An inspection camera rides on a carriage that is moved up and down by hand, and its leads need a fixed tying place on that carriage so that they do not tug at the plugs. The part is screwed to the flat front of a horizontal arm, 44 mm high and 12 mm thick. From the arm's middle line, two M5 threads lie one above the other, 10 mm up and 12 mm down. The leads are tied anywhere from 80 to 130 mm below that line, and the height should be adjustable by about 20 mm. A snagged lead may pull with 10 N in any direction. Indoors; ten a year.

A straight hanging strip does this job, milled from aluminium with no bend or second piece. It is 22 mm wide, 8 mm thick and 172 mm long, from 22 mm above the arm's middle line to 150 mm below it.

The upper slot is 5.5 mm wide and 50 mm long and takes both M5 screws. They are 22 mm apart, so the strip can slide 44.5 − 22 = 22.5 mm, and two screws in one slot also keep it upright. The lower slot runs from 75 to 135 mm below the line. Cable ties pass through it at any height, so no tie holes need to be placed in advance.

A 10 N pull at the slot's far end acts 123 mm below the lower screw. Beside a slot 16.5 mm of width remains, so the stress is 1,230 / (16.5 × 8² / 6) = 7 MPa. Strength is no concern.

The part in build123d (millimetres):

```python
"""Drop bracket, drawn lying on its back: y points up from the arm's middle line, and z = 0 is the face on the arm."""

from types import SimpleNamespace as Sizes
from build123d import *

CLEARANCE = {3: 3.4, 4: 4.5, 5: 5.5, 6: 6.6, 8: 9}
DROP_BRACKET = Sizes(x=-128, w=22, t=8, z=(-150, 22), slots=((-8, 50), (-105, 60)), screws=(-12, 10))  # the camera's leads are tied to it
CORNER = (Align.MIN,) * 3
CUT = Mode.SUBTRACT


def block(x, y, z, mode=Mode.ADD):
    """A box between two values on each axis; one number stands for a width about the middle."""
    spans = [sorted(s) if isinstance(s, tuple) else (-s / 2, s / 2) for s in (x, y, z)]
    with Locations(tuple(s[0] for s in spans)):
        Box(*(b - a for a, b in spans), align=CORNER, mode=mode)


b = DROP_BRACKET
with BuildPart() as part:
    block(b.w, b.z, (0, b.t))
    with BuildSketch():
        for middle, length in b.slots:
            with Locations((0, middle)):
                SlotOverall(length, CLEARANCE[5], rotation=90)
    extrude(amount=b.t, mode=CUT)

result = part.part
```
